The motor of a hip drive comes as loose stator and rotor. This piece closes the drive's cup and holds both on one axis; 240 a year, two to a product. Datum: the cup's rim plane on that axis; "in" is toward the gears.

- Cup: 81 bore, 85 outside. Four M3 screws on radius 45.5 at 38.7, 141.3, 232.5 and 307.5 degrees.
- Stator: 50 bore, 72 outside, from 3 to 13 in; its coils reach to 1 in. It is bonded, and the air gap to the rotor is about 0.5.
- Rotor shaft: two bearings, 10 x 19 x 5, side by side from 2 to 12 in, bonded outside. The shaft's end carries a magnet, 12.5 across its holder, that must be seen from outside.
- Circuit board, 74 across, 5 out, on four M3 screws on radius 32 at 20, 160, 225 and 315 degrees.
- Motor's pin header: body 15.8 x 7.8 with 3.2 corners, centred 31 below the axis; its flange, 18 x 10 and 2.2 thick, lies on the cover's outer face.
- Loads: 2.4 N m peak; about 14 W of heat at rated torque.

With an air gap of about 0.5 mm, any offset between stator and rotor is felt as uneven pull. So the pilot in the cup, the stator's seat and the bearings' seat are all cut on one piece in one set-up. Milled 6061 also takes the winding's heat to the housing.

The cover is 2 mm thick. A 1.5 mm pilot of 80.96 centres it in the cup. The stator slides on a sleeve of 49.96 and stops against a 53 mm shoulder, which keeps its coils 1 mm off the cover.

A boss in the middle holds both bearings in a bore of 19.03, loose enough for retaining compound, so that they aren't squeezed. Beyond them the bore narrows to 17, which stops the bearings and still leaves the magnet in view of the board.

Four posts, 3 mm high and tapped M3, carry the circuit board. A window in the cover locates the pin header, so the board plugs on as it is set down.

CAD program (OpenSCAD, mm):

```openscad
// Stator carrier.
// Closes the cup; carries stator, rotor bearings and driver board. The cup's rim
// plane is at Z = 33, and Z points out, away from the gears.

$fn = 192;
eps = 0.01;

SLIP = 0.04;
LEAD_IN = 0.4;
BONDED = 0.03;
CLEAR_3 = 3.4;           // clearance hole
SHELL_SCREWS = [for (p = [[45, 36], [33, -43]], s = [1, -1]) [s * p[0], p[1]]];
CUP_D = 85;
CUP_BORE = 81;
CUP_Z = 33;
EAR_R = 45.5;
EAR_D = 7;
ROTOR_BEARING = [10, 19, 5];    // bore, outside diameter, width
BEARING_Z = 21;
STATOR_BORE = 50;
STACK_Z = 20;
STACK_T = 10;
COVER_T = 2;
COVER_BOSS = 3;
DRIVER_SCREW_R = 32;
DRIVER_SCREW_ANGLES = [20, 160, 225, 315];
DRIVER_Z = CUP_Z + COVER_T + COVER_BOSS;
HEADER = [16, 8, 3.2];          // width, height, corner radius
HEADER_Y = -31;

function polar(r, angle) = [r * cos(angle), r * sin(angle)];

EARS = [for (p = SHELL_SCREWS) polar(EAR_R, atan2(p[1], p[0]))];
DRIVER_SCREWS = [for (a = DRIVER_SCREW_ANGLES) polar(DRIVER_SCREW_R, a)];

back = CUP_Z + COVER_T;
end = BEARING_Z + 2 * ROTOR_BEARING[2];

// Round bosses from z0 to z1.
module boss(d, z0, z1, spots = [[0, 0]]) {
    for (p = spots)
        translate([p[0], p[1], z0])
            cylinder(d = d, h = z1 - z0);
}

// Cutter for round holes from z0 to z1, open at both ends.
module bore(d, z0, z1, spots = [[0, 0]]) {
    boss(d, z0 - eps, z1 + eps, spots);
}

// A 90 degree lead-in at the mouth z of a hole d, which opens downward.
module sink(d, z, deep = LEAD_IN) {
    translate([0, 0, z - eps])
        cylinder(r1 = d / 2 + deep + eps, r2 = d / 2, h = deep + eps);
}

module oblong(w, h, r) {
    offset(r = r)
        square([w - 2 * r, h - 2 * r], center = true);
}

// A disc with an ear out to each spot, blended into it.
module lobed(d, spots, width, blend) {
    offset(r = -blend) offset(delta = blend) {
        circle(d = d);
        for (p = spots)
            rotate(atan2(p[1], p[0])) {
                translate([0, -width / 2])
                    square([norm(p), width]);
                translate([norm(p), 0])
                    circle(d = width);
            }
    }
}

module stator_carrier() {
    difference() {
        union() {
            translate([0, 0, CUP_Z])
                linear_extrude(COVER_T)
                    lobed(CUP_D, EARS, EAR_D, 3.2);

            // Spigot in the cup's bore
            difference() {
                boss(CUP_BORE - SLIP, CUP_Z - 1.5, CUP_Z + eps);
                bore(CUP_BORE - 3, CUP_Z - 1.5, CUP_Z + eps);
            }

            // Stator seat and its shoulder
            difference() {
                union() {
                    boss(STATOR_BORE + 3, STACK_Z + STACK_T, CUP_Z + eps);
                    boss(STATOR_BORE - SLIP, STACK_Z, CUP_Z + eps);
                }
                bore(STATOR_BORE - 3.5, STACK_Z, CUP_Z + eps);
            }

            boss(ROTOR_BEARING[1] + 4, BEARING_Z, CUP_Z + eps);
            boss(7, back - eps, DRIVER_Z, DRIVER_SCREWS);
        }

        // Rotor bearings
        boss(ROTOR_BEARING[1] + BONDED, BEARING_Z - eps, end);
        sink(ROTOR_BEARING[1] + BONDED, BEARING_Z);
        bore(ROTOR_BEARING[1] - 2, end, back);

        // Screws
        bore(CLEAR_3, CUP_Z, back, EARS);
        bore(3, CUP_Z, DRIVER_Z, DRIVER_SCREWS);

        // Header opening
        translate([0, HEADER_Y, CUP_Z - eps])
            linear_extrude(COVER_T + 2 * eps)
                oblong(HEADER[0], HEADER[1], HEADER[2]);
    }
}

stator_carrier();
```
